A rotary damper brakes the pusher in a drink lane. Its pinion needs a straight row of teeth to run along, over the full length of the track.

The pinion has module 0.8, 20 teeth and a 20° pressure angle. Its axis is upright on the track's centreline, and its teeth lie from 3.6 to 5.6 mm above the shelf.

The teeth go in a gutter to the left of the centreline, between 7 and 10.5 mm from it. The gutter's floor is 1.2 mm above the shelf. A ledge covers it, with its underside at 6.2 mm and its edge 7.2 mm from the centreline. End pieces close the track 335 mm apart. The part is slid in from the end and can't be reached afterwards.

The braking force is up to 6.5 N. Plan for 250,000 a year, at 0 to 5 °C.

The pinion's pitch radius is 0.8 × 20 / 2 = 8 mm, so the pitch line lies 8 mm from the centreline. The back is 2.4 mm behind it, 0.1 mm from the gutter's wall, which takes the push of the teeth. A strip this slim would bend without it. The tooth tips end at 7.2 mm, clear of the bed's side at 7 mm.

There are 133 teeth, or 334.3 mm, so the end pieces hold the strip lengthwise and it needs no fastening.

It is 4.4 mm high and reaches from the floor to 5.6 mm, which covers the pinion's whole face. The 0.6 mm left under the ledge is room for the gate's vestige, since the gate overlaps the top midway.

The strip is moulded in ABS, parted at its top, with 0.6° of draft. The teeth are thinned by 0.15 mm for backlash, so they don't jam.

The part in FreeCAD (millimetres):

```python
"""Gear rack. Along y, its pitch line on x = 0 and its teeth toward +x.

It stands on z = 0, the gutter's floor, which is 1.2 mm above the shelf.
"""

from math import cos, pi, radians, tan
import FreeCAD as App
import Part
from FreeCAD import Vector

DRAFT = 0.6  # degrees, on moulded walls
GATE_ROOM = 0.6  # over the gear rack, for the vestige of its gate
MODULE, PRESSURE, BACKLASH = 0.8, radians(20), 0.15
RACK_TEETH, RACK_BACK = 133, 2.4  # from its pitch line to its back
TOOTH_PITCH = MODULE * pi
WALL = 1.2
LEDGE_Z = 7.4
RACK_H = LEDGE_Z - 2 * WALL - GATE_ROOM  # between the gutter's floor and the ledge

dedendum = 1.25 * MODULE
root_w = TOOTH_PITCH / 2 - BACKLASH + 2 * dedendum * tan(PRESSURE)


def outline(z):
    """Corners of the rack at height z, every wall drawn in by its draft."""
    inset = (RACK_H - z) * tan(radians(DRAFT))
    back_x = -RACK_BACK + inset
    root_x = -dedendum - inset
    tip_x = MODULE - inset
    end = RACK_TEETH * TOOTH_PITCH / 2 - inset

    def half_width(x):
        return root_w / 2 - (x + dedendum) * tan(PRESSURE) - inset / cos(PRESSURE)

    root, tip = half_width(root_x), half_width(tip_x)
    points = [Vector(back_x, -end, z), Vector(root_x, -end, z)]
    for i in range(RACK_TEETH):
        y = (i - (RACK_TEETH - 1) / 2) * TOOTH_PITCH
        points += [
            Vector(root_x, y - root, z),
            Vector(tip_x, y - tip, z),
            Vector(tip_x, y + tip, z),
            Vector(root_x, y + root, z),
        ]
    points += [Vector(root_x, end, z), Vector(back_x, end, z)]
    return points


def polygon_face(points):
    return Part.Face(Part.makePolygon(points + points[:1]))


# Bar and teeth are full size at the top and narrow downward
top = outline(RACK_H)
bottom = outline(0)
faces = [polygon_face(top), polygon_face(bottom)]
for i in range(len(top)):
    faces.append(polygon_face([bottom[i - 1], bottom[i], top[i], top[i - 1]]))

result = Part.makeSolid(Part.makeShell(faces))
Part.show(result)
```
